A robot fish needs a cover over its tail drive that carries on the hull's lines. It floods, so it bears no depth pressure. Stations run aft from the nose, heights from the centre line.

- Start at station 568 on an outline 112 wide, heights -47 to 78. The wing roots run on across this joint to about station 620, within 57 of the centre. The hull's raised back, 30 wide with its top at height 97, runs on across it too.
- Locate on a flange 100 across and 12 long, axis at height 10. It has three radial M4 threads at station 575.5: one on top, two 15° either side of the bottom.
- Slide on from aft over a gear case, rounded about station 682. It is 45 wide from height -14.5 to 6; above that, up to 31, it tapers to a rounded end of 11 radius about station 682. A 24 wide boss reaches down to -21. The pivot's ends already stand out at station 682: bush flanges 20 across reach heights -22 and 32, and shaft ends 10.5 across reach -28.9 and 38.9.
- Let two 20 wide arms swing ±40° about station 682, above height 32 and below -22.
- Carry a turret cup 57 across and 33 deep below its collar, which rests at height 105, station 617. Two side M4 screws hold it, 27 below the collar.
- Out of the water, rest at station 642 in a stand's cradle, on a rubber strip 85 long and 10 wide. It bears about half of the robot's 10 kg.
- Sea water; 20 a year.

With water on both sides the wall only has to survive handling and the stand, where the 85 x 10 strip bears about 50 N. Even a flat piece of wall that size, held only at its ends, would bend at (50 x 85 / 8) / (10 x 3.5² / 6) = 26 MPa, against about 45 MPa for PA12. The real wall is arched and joined to the rest on both sides, so 3.5 mm is enough. An 11 mm wide slot for the pivot shaft's lower end thins the floor to about 2 mm near station 659, clear of the cradle; that still stands handling. Printing joins the tail cone, wing roots and turret base in one piece, and paint finishes it. It needs no pressure sealing.

The front is bored 100.6 mm to pilot on the flange, and countersunk M4 screws stay below the surface. The top screw sits under the raised back, so a hole above it lets the key in.

A stepped channel follows the gear case and its boss, which lets the fairing slide straight on from aft. Above and below the case, the material is cut away, first in a V whose sides open at about 40 degrees, then right across from 6 mm aft of the pivot. The arms swing there while the tail cone stays between them.

The turret socket is 57.6 mm across, with counterbored holes for its two screws. A 4 mm hole beside the turret lets trapped air out as the fairing fills.

CAD program (build123d, mm):

```python
"""Tail fairing."""

import math
from bisect import bisect
from functools import cache
from itertools import accumulate
from build123d import *

REAR_SEAM = 568
SEAM = 0.25
FAIRING_WALL = 3.5
SEAT_GAP = 0.3
REAR_ROW = (56, -47, 78, 3.3, 2.2, 10)
TAIL_ROWS = [(REAR_SEAM + SEAM, *REAR_ROW), (590, 53.5, -44, 76, 3.5, 2.2, 10), (617, 49, -39, 71, 3.6, 2.2, 10), (645, 42, -34, 62, 3.3, 2.3, 9),
             (668, 36.5, -30, 53, 2.9, 2.6, 8), (688, 30.5, -27, 42, 2.6, 2.9, 6), (703, 22, -22, 32, 2.4, 2.7, 5), (712, 13, -10, 21, 2.2, 2.3, 5),
             (716, 5, -1, 11, 2, 2, 5), (717, 2, 3, 7, 2, 2, 5)]
TIP_HOLE, TIP_HOLE_D = (703, 24), 3
WING_Z = 8
WING_PARTING = 57
WING_ROWS = [(36, 338, 624, 25), (50, 350, 622, 22), (62, 363, 620, 18), (70, 374, 619, 14.5), (78, 383, 618, 12), (90, 392, 618, 10.8),
             (104, 401, 618, 10.2), (117, 410, 618, 9.6), (130, 419, 618, 9)]
PLINTH_Z = 97
PLINTH_WIDTH = 30
TURRETS, TURRET_D, TURRET_SEAM_DROP, TURRET_SCREW_DROP, TURRET_SCREW_ANGLES = ((224, 112), (617, 105)), 88, 18, 27, (98, 262)
NECK_D = 62
CUP_D = 57
TAIL_Z = 10
REAR_RING_D = 100
FAIRING_SCREW_ANGLES = (90, 255, 285)
FAIRING_SCREW_X = 7.5
CAP_FLANGE = 12
TAIL_X = 682
CASE_RADIUS = 22.5
CASE_END = 11
CASE_BOTTOM = -14.5
CASE_STEP = 6
CASE_TOP = 31
LID_BOSS_D = 24
LID_BOTTOM = -21
ARM_LOW = LID_BOTTOM - 1.1
YOKE_ARM = 7
CLEAR = {2.5: 2.9, 3: 3.4, 4: 4.5}  # clearance holes
SUNK = {3: 6.72, 4: 8.96}  # heads to ISO 10642


def polar(radius, angle):
    return radius * math.cos(math.radians(angle)), radius * math.sin(math.radians(angle))


def aft(x, y=0, z=0):
    """A piece's z points aft, its x to the far side and its y up."""
    return Plane((x, y, z), (0, 1, 0), (1, 0, 0)).location


def beside(x, y, z, side):
    return Plane((x, y, z), (1, 0, 0), (0, side, 0)).location


def radial(radius, angle, z):
    """On a round piece, looking outward."""
    return Plane((*polar(radius, angle), z), (0, 0, 1), (*polar(1, angle), 0)).location


WING_PLANE = Plane.XZ.shift_origin((0, 0, WING_Z))
REAR_JOINT = aft(REAR_SEAM, 0, TAIL_Z)
TURRET_SEATS = [radial(TURRET_D / 2 - 6, a, -TURRET_SCREW_DROP) for a in TURRET_SCREW_ANGLES]
FAIRING_SEATS = [radial(REAR_RING_D / 2 + 5, a, FAIRING_SCREW_X) for a in FAIRING_SCREW_ANGLES]


def block(x0, x1, y0, y1, z0, z1):
    return Solid.make_box(x1 - x0, y1 - y0, z1 - z0, Plane((x0, y0, z0)))


def rod(d, z0, z1, at=Location()):
    return at * Solid.make_cylinder(d / 2, z1 - z0, Plane.XY.offset(z0))


def bore(places, d, depth, sink=0, head=None, point=False):
    """Holes down each place's z, with a countersink, a counterbore (diameter, depth) or a drill's point."""
    tip = depth + point * 0.3 * d
    mouth = [(sink / 2, 3), (sink / 2, 0), (d / 2, (d - sink) / 2)] if sink else [(head[0] / 2, 3), (head[0] / 2, -head[1]), (d / 2, -head[1])] if head else [(d / 2, 0.5)]
    outline = Wire.make_polygon([(r, 0, z) for r, z in [(0, mouth[0][1]), *mouth, (d / 2, -depth), (0, -tip)]])
    drill = Solid.revolve(Face(outline), 360, Axis.Z)
    add([place * drill for place in places], mode=Mode.SUBTRACT)


def cut(*solids):
    add(list(solids), mode=Mode.SUBTRACT)


def superellipse(half, high, power, angle):
    c, s = math.cos(angle), max(math.sin(angle), 0)
    return half * math.copysign(abs(c) ** (2 / power), c), high * round(s, 12) ** (2 / power)


def section(x, half, z0, z1, above, below, mid):
    """The hull's outline at one station."""
    edges = []
    for high, power in ((z1 - mid, above), (z0 - mid, below)):
        fine = [Vector(x, y, mid + z) for y, z in (superellipse(half, high, power, k * math.pi / 400) for k in range(401))]
        run = [0, *accumulate((b - a).length for a, b in zip(fine, fine[1:]))]
        spots = [(bisect(run, s := run[-1] * k / 12) - 1, s) for k in range(1, 12)]
        points = [fine[0], *(fine[i] + (fine[i + 1] - fine[i]) * ((s - run[i]) / (run[i + 1] - run[i])) for i, s in spots), fine[-1]]
        ways = [Vector(0, 0, way * high).normalized() * (run[-1] / 12) for way in (1, -1)]
        edges.append(Edge.make_spline(points, ways, parameters=list(range(13)), scale=False))
    return Wire(edges)


def even(rows, count):
    """Rows at even steps, on curves that pass through the given ones and never overshoot them."""
    steps = [math.hypot(b[0] - a[0], max(abs(v - u) for u, v in zip(a[1:4], b[1:4]))) for a, b in zip(rows, rows[1:])]
    rates = [[(v - u) / h for u, v in zip(a, b)] for a, b, h in zip(rows, rows[1:], steps)]
    slopes = [rates[0], *([2 * p * q / (p + q) if p * q > 0 else 0 for p, q in zip(a, b)] for a, b in zip(rates, rates[1:])), rates[-1]]
    out = []
    for i in range(count):
        s, k = i * sum(steps) / (count - 1), 0
        while k < len(steps) - 1 and s > steps[k]:
            s, k = s - steps[k], k + 1
        t, h = s / steps[k], steps[k]
        out.append([(1 + 2 * t) * (1 - t) ** 2 * a + t * (1 - t) ** 2 * h * p + t * t * (3 - 2 * t) * b + t * t * (t - 1) * h * q
                    for a, b, p, q in zip(rows[k], rows[k + 1], slopes[k], slopes[k + 1])])
    return out


def inset(rows, wall):
    near = [(rows[max(k - 1, 0)], rows[min(k + 1, len(rows) - 1)]) for k in range(len(rows))]
    thick = lambda k, i: wall * math.hypot(1, (near[k][1][i] - near[k][0][i]) / (near[k][1][0] - near[k][0][0]))
    inner = [(r[0], r[1] - thick(k, 1), r[2] + thick(k, 2), r[3] - thick(k, 3), *r[4:]) for k, r in enumerate(rows)]
    return [r for r in inner if min(r[1], r[6] - r[2], r[3] - r[6]) > 4]


def body(rows, count, wall=0):
    """A smooth solid through the rows; with wall, the room inside it."""
    rows = even(rows, count)
    return Solid.make_loft([section(*r) for r in (inset(rows, wall) if wall else rows)])


def foil(rows, plane, count):
    """A smooth fin through elliptic sections."""
    return Solid.make_loft([Wire([Edge.make_ellipse((b - a) / 2, t, Plane(plane.from_local_coords(((a + b) / 2, 0, h)), plane.x_dir, plane.z_dir))])
                            for h, a, b, t in even(rows, count)])


@cache
def wing_foil():
    return foil(WING_ROWS, WING_PLANE, 14)


def turret_base(x, top):
    axis, seam = Pos(x, 0, 0), top - TURRET_SEAM_DROP
    base = rod(TURRET_D, 35, top, axis)
    base = base.chamfer(0.8, None, [base.edges().sort_by(Axis.Z)[-1]])
    return base - (rod(TURRET_D + 1, seam - SEAM, seam + SEAM, axis) - rod(TURRET_D - 4 * SEAM, 35, top, axis))


def turret_socket(x, top):
    bore([Pos(x, 0, top)], CUP_D + 2 * SEAT_GAP, 55, sink=CUP_D + 2)
    bore([Pos(x, 0, top) * seat * Pos(0, 0, 6) for seat in TURRET_SEATS], CLEAR[4], 16, head=(7.6, 6))


start, notch = REAR_SEAM + SEAM, TAIL_X + 6
root = wing_foil() & block(start, 700, -WING_PARTING, 0, -50, 50)
room = body(TAIL_ROWS, 20, FAIRING_WALL) & block(REAR_SEAM + CAP_FLANGE + 2, 800, -80, 80, -80, 95)
with BuildPart() as fairing:
    add(body(TAIL_ROWS, 20))
    add([root, root.mirror(Plane.XZ)])
    add([turret_base(*TURRETS[1]), Pos(TAIL_X - 9, 0, -18) * Rot(0, 90, 0) * Solid.make_sphere(20)])
    add(block(start, TURRETS[1][0] - 30, -PLINTH_WIDTH / 2, PLINTH_WIDTH / 2, 70, PLINTH_Z))
    cut(room)
    cut(rod(REAR_RING_D + 2 * SEAT_GAP, -1, CAP_FLANGE + 6, REAR_JOINT))
    turret_socket(*TURRETS[1])
    with BuildSketch(Plane.XY.offset(CASE_TOP + 0.4), Plane.XY.offset(LID_BOTTOM - 50.4)):  # the yoke's arms swing here
        Polygon((TAIL_X - 5, -9.5), (notch, -18.7), (notch, -50), (750, -50), (750, 50), (notch, 50), (notch, 18.7), (TAIL_X - 5, 9.5), align=None)
        with Locations((TAIL_X, 0)):
            Circle(11.5)
    extrude(amount=50, mode=Mode.SUBTRACT)
    cut(rod(2 * CASE_END + 1.2, LID_BOTTOM - 1.4, CASE_TOP + 1.4, Pos(TAIL_X, 0, 0)), block(620, TAIL_X, -10.5, 10.5, ARM_LOW - 0.3, 0), block(620, TAIL_X, -5.5, 5.5, ARM_LOW - YOKE_ARM - 0.3, 0))
    for half, low in ((CASE_RADIUS + 0.5, CASE_BOTTOM - 0.5), (LID_BOSS_D / 2 + 0.5, LID_BOTTOM - 0.6)):  # it slides on over the gear case and its lid
        cut(rod(2 * half, low, CASE_STEP + 0.5, Pos(TAIL_X, 0, 0)), block(620, TAIL_X, -half, half, low, CASE_STEP + 0.5))
    cut(rod(TIP_HOLE_D, -30, 30, beside(TIP_HOLE[0], 0, TIP_HOLE[1], 1)))
    bore([REAR_JOINT * seat for seat in FAIRING_SEATS], CLEAR[4], 7, sink=SUNK[4])
    cut(rod(SUNK[4], 2, 50, REAR_JOINT * FAIRING_SEATS[0]))
    bore([Pos(TURRETS[1][0] - NECK_D / 2 - 2.5, 0, TURRETS[1][1])], 4, 40)  # lets the air out as it floods

result = fairing.part
```
